A 3D camera looks out through the bottom of a sheet-metal box on a drilling robot's head. This piece closes the box and carries the camera.

From the camera's middle, x forward and y across:

- Box outline: x from −87 to 79, y ±188, with front corners of radius 30.
- Box posts, M5 threads: (38, ±179.75) and (−78.75, ±162).
- Camera: 1.9 kg, 88 × 296, M5 threads 10 deep at (±32, ±58).
- Three lens barrels, 44 across and 9.35 long, at y = −110, 0 and 110. Their ends must stand free of the piece.
- The head works in every direction, so the camera may hang or stand. Sag over 0.2 mm would disturb its aim.
- Concrete dust and chips; 60 a year.

Sag decides the thickness. The camera weighs 18.6 N, and the posts stand about 342 mm apart. I count only the 120 mm of width left beside a lens hole, and put the whole weight in the middle. A 6.35 mm aluminium plate then sags 0.09 mm; 3 mm sheet would sag 0.8.

The plate is cut by laser from 5052-H32 in one pass, with no bends, and powder-coated. Its outline follows the box, 166 × 376, so the joint is flush all round.

Three 46 mm holes give the barrels 1 mm of room on every side. The barrels pass the plate and stand 3 mm proud, so its edges stay out of their view. All eight screw holes are 6.4 for M5 screws. That leaves 0.7 mm a side to line up the camera and the posts, and the screws' 9.5 mm heads still cover the holes.

The model, in FreeCAD:

```python
"""Camera floor. X runs backward here, and the camera's middle is at x = -222. The camera's side of the plate lies on z = 0."""

import FreeCAD as App
import Part
from FreeCAD import Vector


def corners(dx, dy, at=(0, 0)):
    return [(at[0] + i * dx, at[1] + j * dy) for i in (-1, 1) for j in (-1, 1)]


T2 = 1.9
T6 = 6.35
BOX_X = (-301, -135)
BOX_Y = 188
BOX_R = 30
POST = 12.7
BOX_POSTS = [at for s in (-1, 1) for at in ((-260, s * (BOX_Y - T2 - POST / 2)), (BOX_X[1] - T2 - POST / 2, s * 162))]  # welded inside both rims, for floor and lid
CAMERA_X = -222
CAMERA_LENSES = (-110, 0, 110)
CAMERA_SCREWS = corners(32, 58)


def holes(shape, spots, d, depth):
    return shape.cut([Part.makeCylinder(d / 2, depth, Vector(x, y, -depth)) for x, y in spots])


def upright_edges(shape, x):
    return [e for e in shape.Edges if abs(e.CenterOfMass.x - x) < 0.001 and abs(e.CenterOfMass.z + T6 / 2) < 0.001]


floor = Part.makeBox(BOX_X[1] - BOX_X[0], 2 * BOX_Y, T6, Vector(BOX_X[0], -BOX_Y, -T6))
floor = floor.makeFillet(BOX_R, upright_edges(floor, BOX_X[0]))
floor = floor.makeFillet(3, upright_edges(floor, BOX_X[1]))
floor = holes(floor, BOX_POSTS + [(CAMERA_X + x, y) for x, y in CAMERA_SCREWS], 6.4, T6)
floor = holes(floor, [(CAMERA_X, y) for y in CAMERA_LENSES], 46, T6)

result = floor
Part.show(result)
```
